Design the driven pulley for a robot's forearm axis. It sits on the end of a reducer's hollow input shaft, 38 mm outside and 29 inside, whose end face has six M3 threads on a 33.5 mm circle. A cable tube, 27 mm across, which turns slowly with the forearm, comes out through the shaft and must stay clear of anything that spins. The belt is HTD 5M, 9 mm wide, with its middle 10 mm back from the shaft's end. It comes from a 25-tooth pulley, which guides it on the reducer's side; the ratio is 1.6. The motor peaks at 3.8 N m, and this shaft runs at up to 2,850 rpm; 400 a year.

A shaft wall of 4.5 mm has no room for a keyway, so the end face has to drive. The pulley slips over the shaft with a 38 mm bore, which centres it, and a 4 mm web closes over the end and takes the six M3. At 2.5 kN each they hold 6 × 2.5 kN × 0.15 × 0.01675 m = 37.7 N m by friction, against 3.8 × 1.6 = 6.

The ratio asks for 40 teeth, 62.5 mm over the tips and 12 mm wide for the 9 mm belt. The web's hole is 28.5 mm, which leaves 0.75 mm all round the cable tube. The screws' heads, 5.5 mm across, reach in a little past its edge, to 33.5 − 5.5 = 28 mm, so the least gap to the tube is 0.5 mm. The guide rim stands on the outer side, since the small pulley already guards the inner one.

It is turned from 6061-T6 and grooved on the mill. The shaft ends 2 mm beyond that rim, so the web stands out there on a 52 mm hub.

CAD program (CadQuery, mm):

```python
"""J4 pulley, for the forearm axis. Z points toward the reducer, and the shaft's end is at z = -4."""

import math
import cadquery as cq

M3_CLEAR = 3.4


def polar(r, angle):
    return r * math.cos(math.radians(angle)), r * math.sin(math.radians(angle))


ELBOW_REAR = -115
BELT_PITCH, PITCH_LINE = 5, 0.57  # HTD 5M
GROOVE_DEPTH, GROOVE_R, GROOVE_FLARE, GROOVE_TIP_R = 2.2, 1.6, 7, 0.5  # the HTD 5M groove, for a tooth 2.06 high, R1.49, with R0.43 fillets
J4_TEETH = 40
J4_LEAN = -13
J4_OUTPUT_X = -40
J4_TUBE_D = 27
PULLEY_W = 12
PULLEY_RIM = 2
PULLEY_LIFT = 11
J4_SHAFT_D, J4_SHAFT_END, PULLEY_WEB = 38, 102, 4  # the reducer's hollow input shaft has six M3 in its end face
SCREW_CIRCLE = 33.5  # at 2.5 kN each they hold 37 N m; the motor gives 6
HUB_D = 52

radius = round(J4_TEETH * BELT_PITCH / math.tau - PITCH_LINE, 2)
rim = radius + 3
bore, hub, web = J4_SHAFT_D / 2, HUB_D / 2, (J4_TUBE_D + 1.5) / 2
back = (J4_OUTPUT_X - J4_SHAFT_END - PULLEY_WEB) - (ELBOW_REAR - PULLEY_LIFT - PULLEY_W)
seat = back + PULLEY_WEB

# One side of the groove on +X: where the root's arc ends, where the tip's arc starts, and where that meets the rim.
along, across = cq.Vector(*polar(1, GROOVE_FLARE)), cq.Vector(*polar(1, GROOVE_FLARE + 90))
foot = cq.Vector(radius - GROOVE_DEPTH + GROOVE_R, 0) + across * GROOVE_R
inside = foot + across * GROOVE_TIP_R
straight = along * (math.sqrt((radius - GROOVE_TIP_R) ** 2 - inside.dot(across) ** 2) - inside.dot(along))
shoulder = foot + straight
center = inside + straight
tip = center.normalized() * radius
middle = center + (center.normalized() - across).normalized() * GROOVE_TIP_R

groove = (
    cq.Workplane("XY")
    .moveTo(foot.x, -foot.y)
    .threePointArc((radius - GROOVE_DEPTH, 0), (foot.x, foot.y))
    .lineTo(shoulder.x, shoulder.y)
    .threePointArc((middle.x, middle.y), (tip.x, tip.y))
    .lineTo(radius + 1, tip.y)
    .lineTo(radius + 1, -tip.y)
    .lineTo(tip.x, -tip.y)
    .threePointArc((middle.x, -middle.y), (shoulder.x, -shoulder.y))
    .close()
    .extrude(PULLEY_W)
    .val()
)
grooves = cq.Workplane("XY").polarArray(0, 0, 360, J4_TEETH).eachpoint(lambda place: groove.moved(place))

# For the screws of the web
holes = (
    cq.Workplane("XY", origin=(0, 0, back))
    .polarArray(SCREW_CIRCLE / 2, -J4_LEAN, 360, 6)
    .circle(M3_CLEAR / 2)
    .extrude(PULLEY_WEB)
)

# Teeth from z = 0 to PULLEY_W, and the guide rim below z = 0. The hub ends in a web that is screwed to the end of the shaft.
result = (
    cq.Workplane("XZ")
    .polyline([
        (bore, seat),
        (web, seat),
        (web, back + 0.3),
        (web + 0.3, back),
        (hub - 0.5, back),
        (hub, back + 0.5),
        (hub, -PULLEY_RIM),
        (rim, -PULLEY_RIM),
        (rim, -0.8),
        (rim - 0.8, 0),
        (radius, 0),
        (radius, PULLEY_W),
        (bore + 0.5, PULLEY_W),
        (bore, PULLEY_W - 0.5),
    ])
    .close()
    .revolve(360, (0, 0, 0), (0, 1, 0))
    .cut(grooves)
    .cut(holes)
)
```
